- Insulates the winding from the iron in one slot of a motor's stator.
- 36,000 a year, 12 in each motor.
- Radii are from the motor's axis. The slot lies between two parallel-sided teeth, 9.5 mm wide and 30 degrees apart.
- It runs from radius 34.5, under the tooth shoes, to 51.5 at the yoke. The floor is square to each tooth, so it is a shallow vee. Corners in the iron: R0.5.
- The mouth between the shoes is 3 mm wide; a winding needle 2.4 mm wide works through it.
- The iron is 90 mm long. A plastic saddle at each end carries the wire on.
- A wedge is pushed in later, over the liner's edges at the mouth.
- 400 V class supply; winding at about 145 °C.

The liner has to follow the whole slot yet take little room from the copper. It is PET film faced with aramid paper, 0.25 mm in all, cut on a steel-rule die and folded hot over a form.

Five folds bring it down one tooth, across the vee and up the other. The inside radius is 0.4 mm, so the outside is 0.65 and sits clear of the iron's R0.5 corners.

At the mouth each edge turns in as a 2.9 mm lip. It ends 0.04 mm short of the shoe's tip, so the shoe is covered and the needle's 3 mm lane stays open. The lips also give the wedge something to lap.

The liner is 95 mm long. The 2.5 mm beyond each end of the iron lies over the saddle and lengthens the path from wire to iron.

The model, in FreeCAD:

```python
"""Slot liner."""

import math

import FreeCAD as App
import Part
from FreeCAD import Vector

SLOTS = 12
STACK_L = 90
HALF_PITCH = 180 / SLOTS
TOOTH_W = 9.5
SHOE_AT = 34.5
YOKE_AT = 51.5
LINER_T, LINER_R, LINER_LIP, LINER_LAP = 0.25, 0.4, 2.9, 2.5  # the lap over each insulator is the creepage from wire to iron
LINER_L = STACK_L + 2 * LINER_LAP


def polar(r, angle):
    return r * math.cos(math.radians(angle)), r * math.sin(math.radians(angle))


def rise(length, angle):
    return length * math.tan(math.radians(angle))


def rounded(corners):
    """A flat outline from (x, y) or (x, y, corner radius)."""
    points = [Vector(p[0], p[1], 0) for p in corners]
    bends = []
    for i, (x, y, *r) in enumerate(corners):
        p = points[i]
        if not r:
            bends.append((p,))
            continue
        back = (points[i - 1] - p).normalize()
        ahead = (points[(i + 1) % len(points)] - p).normalize()
        half = back.getAngle(ahead) / 2
        run = r[0] / math.tan(half)
        middle = (back + ahead).normalize() * (r[0] / math.sin(half) - r[0])
        bends.append((p + back * run, p + middle, p + ahead * run))
    edges = []
    for i, bend in enumerate(bends):
        edges.append(Part.LineSegment(bends[i - 1][-1], bend[0]).toShape())
        if len(bend) == 3:
            edges.append(Part.Arc(*bend).toShape())
    return Part.Face(Part.Wire(edges))


def across_slot(side):
    """Corners beside the tooth on +x, mirrored to the slot's other side."""
    c, s = polar(1, 2 * HALF_PITCH)
    return [(x * c + y * s, x * s - y * c, *r) for x, y, *r in side[::-1]]


def liner_corners(depth):
    """The liner's run round the slot, at that depth from the iron."""
    side = [(SHOE_AT + depth, TOOTH_W / 2 + LINER_LIP), (SHOE_AT + depth, TOOTH_W / 2 + depth), (YOKE_AT - depth, TOOTH_W / 2 + depth)]
    return [*side, (YOKE_AT - depth, rise(YOKE_AT - depth, HALF_PITCH)), *across_slot(side)]


runs = [[run[0], *[(*p, r) for p in run[1:-1]], run[-1]] for run, r in ((liner_corners(0), LINER_R + LINER_T), (liner_corners(LINER_T), LINER_R))]
liner = rounded(runs[0] + runs[1][::-1]).extrude(Vector(0, 0, LINER_L))

result = liner
Part.show(result)
```
